A robot's base column ends in a ring that glows in the colour of its state, visible all round. Please design that ring.

Datum is the shoulder on the column that it stands on, 80 mm across outside. From there a spigot of 76 mm diameter rises 1.5 mm. A lamp board lies on the spigot, 75.4 mm outside and 66.8 mm inside, with its top at 2.3 mm; leave 2.5 mm above it for the lamps. A fixed gear body of 66 mm diameter stands in the middle up to 10 mm, and is already there when the ring goes on. The next link turns above, with its face at 7.3 mm, and must never touch.

The ring carries no load beyond handling. Indoor use; 2,000 a year.

Light must leave sideways, so the ring's outer wall is the lamp glass: polycarbonate, 1.95 mm thick and flush with the 80 mm column. Its bore is 76.1 mm at the foot, which centres it on the spigot with 0.05 mm a side for the bond.

A roof, 1.6 mm thick, runs inward from the top to a bore of 67.6 mm. Without it the lamps would lie open to the turning link above. The bore clears the gear body by 0.8 mm all round, so the ring drops over it. Under the roof there are 2.8 mm above the board.

The top lies at 6.7 mm, which leaves 0.6 mm to the moving face. It is injection moulded. The outside leans in by 1° toward the top and the inside narrows the same way, so two plain halves release it.

The model, in OpenSCAD:

```openscad
// Base light ring.

$fn = 240;

DRAFT = 1;
LEAN = tan(DRAFT);
JOINT_GAP = 0.3;
BOND = 0.05;
GEAR_D = 66;
COLUMN_D = 80;
BASE_RING = 7;
RING_STEP = 1.5;
RING_WALL = 2;

// (x, z) points; x is the radius of a round piece.
module base_ring_section() {
    r = COLUMN_D / 2;
    top = BASE_RING - JOINT_GAP;
    inner = GEAR_D / 2 + 0.8;
    polygon([
        [r - RING_WALL + BOND, 0],
        [r, 0],
        [r - LEAN * top, top],
        [inner, top],
        [inner, top - 1.6],
        [r - RING_WALL - 0.1, top - 1.6],
        [r - RING_WALL + BOND, RING_STEP]
    ]);
}

rotate_extrude() base_ring_section();
```
